- The slipping half of a click coupling in a toy robot's shoulder. A lever swings the arm through it; a child can turn the arm past it.
- It slides along, and turns with, a spindle shank 6.8 mm in diameter and 5.4 mm across its flats at the lever. The shank narrows by 0.7° a side toward the spring.
- It faces the lever's flat hub, 18 mm across, which will carry matching features up to 0.6 mm high.
- Behind it a coil spring, 8.8 mm outside, 14.5 mm free, 2 N/mm. The spring's far end is fixed 15 mm from the lever's face.
- Clicks every 15°, all the way round.
- It must hold the arm's 0.02 N m and slip between 0.05 and 0.15 N m, in both directions.
- Dry room, thousands of clicks, 200,000 a year.

Clicks at 15° mean 24 face teeth. They lie in a ring from 6 to 8.5 mm radius, as far out as the lever's hub allows, so a soft spring is enough.

The length sets the spring force. From tooth tips to spring seat the piece is 5.6 mm, which leaves the spring 9.4 mm: 5.1 mm squeezed, or 10 N. The teeth rise 0.6 mm over about 0.73 mm at the mean radius, near 40°, equally on both flanks. With grease and a friction of 0.1, the teeth alone would begin to slip at 10 N × 7.25 mm × 1.01, about 0.07 N m. Drag on the spindle's flats, which grows with the torque, raises that to about 0.11 N m. That is over five times what the arm's weight asks. As the teeth climb, they squeeze the spring 0.6 mm further, to 11.4 N, so the torque peaks at about 0.13 N m, not far below the 0.15 N m allowed. Dry, at a friction of 0.2, it would pass 0.5 N m, so the coupling must be greased and its slip tested.

Greased acetal wears slowly against itself and is moulded with teeth and bore on one core. The flange is 2 mm thick. A 10 mm hub behind it seats the spring and lengthens the guide, so the piece does not tilt and jam. The flatted bore has 0.1 mm of clearance all round.

The part in build123d (millimetres):

```python
"""Detent."""

import math
from functools import cache
from build123d import *

FINE = 1.0  # draft in degrees where none is given; the bore has 0.6
SPINDLE_SHANK = 6.8
SPINDLE_FLATS = 5.4
LEVER_X = 39.1
LEVER_HUB = 9
CLICKS, CLICK_H, CLICK_R = 24, 0.6, (6, 8.5)
DETENT_X = 33.5
Z = Vector(0, 0, 1)


def slope(degrees):
    return math.tan(math.radians(degrees))


def set_back(outline, far):
    """An outline with each side moved inward."""
    corners = [Vector(a, b) for a, b, *_ in outline]
    turn = math.copysign(1, sum(p.cross(q).Z for p, q in zip(corners, corners[1:] + corners[:1])))
    sides = [Z.cross(q - p).normalized() * turn for p, q in zip(corners, corners[1:] + corners[:1])]
    return [tuple(p + (m + n) * (far / (1 + m.dot(n))))[:2] for p, m, n in zip(corners, sides[-1:] + sides, sides)]


def outline_face(outline, radius=0.0):
    with BuildSketch() as sketch:
        Polygon(*outline, align=None)
        if radius:
            fillet(sketch.vertices(), radius)
    return sketch.face()


def prism(outline, plane, amount, draft=FINE, radius=0.0):
    """An outline drawn on a plane and extruded, narrowing by its draft; a negative draft widens it."""
    if isinstance(outline, Face):
        face = plane * outline
        face = face if face.normal_at().dot(plane.z_dir) * amount > 0 else -face
        return Solid.extrude_taper(face, plane.z_dir * amount, draft) if draft else Solid.extrude(face, plane.z_dir * amount)
    lean = abs(amount) * slope(draft)
    if not draft:
        return Solid.extrude(plane * outline_face(outline, radius), plane.z_dir * amount)
    if radius:
        ends = [(plane, outline, radius), (plane.offset(amount), set_back(outline, lean), max(radius - lean, 0.1))]
        return Solid.make_loft([(at * outline_face(*shape)).outer_wire() for at, *shape in ends], True)
    near, far = [[at.from_local_coords(tuple(p)) for p in points] for at, points in ((plane, outline), (plane.offset(amount), set_back(outline, lean)))]
    flanks = [[near[i - 1], near[i], far[i], far[i - 1]] for i in range(len(near))]
    return Solid(Shell([Face(Wire.make_polygon(points)) for points in (near, far, *flanks)]))


def turned(profile, at=(0, 0, 0), way=Z):
    """A profile of (radius, height) revolved about a direction."""
    place = Plane(origin=at, z_dir=way)
    return Solid.revolve(Face(Wire.make_polygon([place.from_local_coords((r, 0, h)) for r, h in profile])), 360, Axis(at, way))


def shank_face(gap):
    with BuildSketch() as shank:
        Circle(SPINDLE_SHANK / 2 + gap)
        Rectangle(SPINDLE_FLATS + 2 * gap, 10, mode=Mode.INTERSECT)
    return shank.face()


def clicks(z, way, phase):
    """A ring of face teeth."""
    section = lambda r: Wire.make_polygon([(r, s * r * math.tan(math.pi / CLICKS) * wide, z + way * high) for s, wide, high in ((-1, 0.86, -0.01), (1, 0.86, -0.01), (1, 0.1, CLICK_H), (-1, 0.1, CLICK_H))])
    tooth = Solid.make_loft([section(r) for r in CLICK_R], True)
    return [tooth.rotate(Axis.Z, 360 * (k + phase) / CLICKS) for k in range(CLICKS)]


def detent_bore():
    return prism(shank_face(0.1), Plane.XY.offset(LEVER_X + 0.4), -8, 0.6)


@cache
def make_detent():
    """Slides on the spindle's flats; the spring presses its teeth into the lever's. Built along z, with the lever's face at z = LEVER_X and the spring below."""
    face = LEVER_X - CLICK_H
    with BuildPart() as detent:
        add(turned([(0, DETENT_X), (4.9, DETENT_X), (5, face - 2), (LEVER_HUB, face - 2), (LEVER_HUB, face), (0, face)]))
        add(clicks(face, 1, 0.5))
        add(detent_bore(), mode=Mode.SUBTRACT)
    return detent.part


result = make_detent()
```
